- Keeps a floating plastic wear ring on the neck round a pump impeller's eye, yet lets it centre itself on the impeller.
- Datum: the neck's flat top. The neck is 140 mm outside, with a groove 0.7 mm deep between 9 and 11 mm below the top.
- The wear ring lies on the top: a flange 128 mm across and 3 mm thick, then a collar about 117 mm across up to +8 mm.
- The ring needs about 1 mm of sideways float and a little play in height.
- Stage pressure, 2.3 bar, presses the ring onto the neck in service; the retainer only catches it at starts and in handling.
- Chlorinated water to 80 °C. Fitted once, never removed.
- 9,000 a year.

Since pressure holds the ring down, the retainer needs little strength, and 1 mm sheet is enough. It is a shallow cap of 316, blanked, drawn, struck to size and pierced.

Its skirt is 140 mm inside and fits the neck. After fitting, the last part of the skirt is rolled 0.5 mm inward into the groove. That takes no screws and no weld beside a plastic ring.

The top's underside stands 3.2 mm above the neck, so the 3 mm flange has 0.2 mm of play. Nothing on the neck stops the cap at this height, though: pushed right down, it lies on the flange, and rolled like that it would pinch the ring. So the rim is rolled with three strips of 0.2 mm shim between flange and top, which are then drawn out through the hole; after that the ring must slide freely by hand. The hole is 119.4 mm across. Round the collar, with its blended foot, this leaves about 1 mm of float to each side. The top still covers some 4 mm of the flange, so the ring cannot slip out even when it lies fully to one side.

The part in FreeCAD (millimetres):

```python
"""Neck ring retainer. Its rim is rolled into the neck's groove; the neck ring floats under it."""

import math
import FreeCAD as App
import Part
from FreeCAD import Vector

THIN_SHEET = 1
NECK_R = 70
NECK_Z = 34
NECK_GROOVE = (69.3, 23, 25)
RETAINER_LINE, RETAINER_ROLL = [(59.7, 3.2), (NECK_R, 3.2, 3), (NECK_R, -10.8)], 0.5


def rounded(x, z, radius):
    """The start, middle and end of the arc at the rim's upper corner."""
    cx, cz = x - radius, z - radius
    bow = radius * math.sqrt(0.5)
    return Vector(cx, 0, z), Vector(cx + bow, 0, cz + bow), Vector(x, 0, cz)


thickness = THIN_SHEET
hole_r, under = RETAINER_LINE[0]
bend_r = RETAINER_LINE[1][2]
roll_z = NECK_GROOVE[2] - NECK_Z
end_r, end_z = NECK_R - RETAINER_ROLL, RETAINER_LINE[-1][1] + 0.15
lean = math.atan2(NECK_R - end_r, roll_z - end_z)

inner = rounded(NECK_R, under, bend_r)
outer = rounded(NECK_R + thickness, under + thickness, bend_r + thickness)

lower = Part.makePolygon([
    inner[2],
    Vector(NECK_R, 0, roll_z),
    Vector(end_r, 0, end_z),
    Vector(end_r + thickness * math.cos(lean), 0, end_z - thickness * math.sin(lean)),
    Vector(NECK_R + thickness, 0, roll_z - thickness * math.tan(lean / 2)),
    outer[2],
])
upper = Part.makePolygon([
    outer[0],
    Vector(hole_r, 0, under + thickness),
    Vector(hole_r, 0, under),
    inner[0],
])
profile = Part.Wire([
    Part.Arc(*inner).toShape(),
    *lower.Edges,
    Part.Arc(*outer[::-1]).toShape(),
    *upper.Edges,
])

result = Part.Face(profile).revolve(Vector(0, 0, 0), Vector(0, 0, 1), 360)
Part.show(result)
```
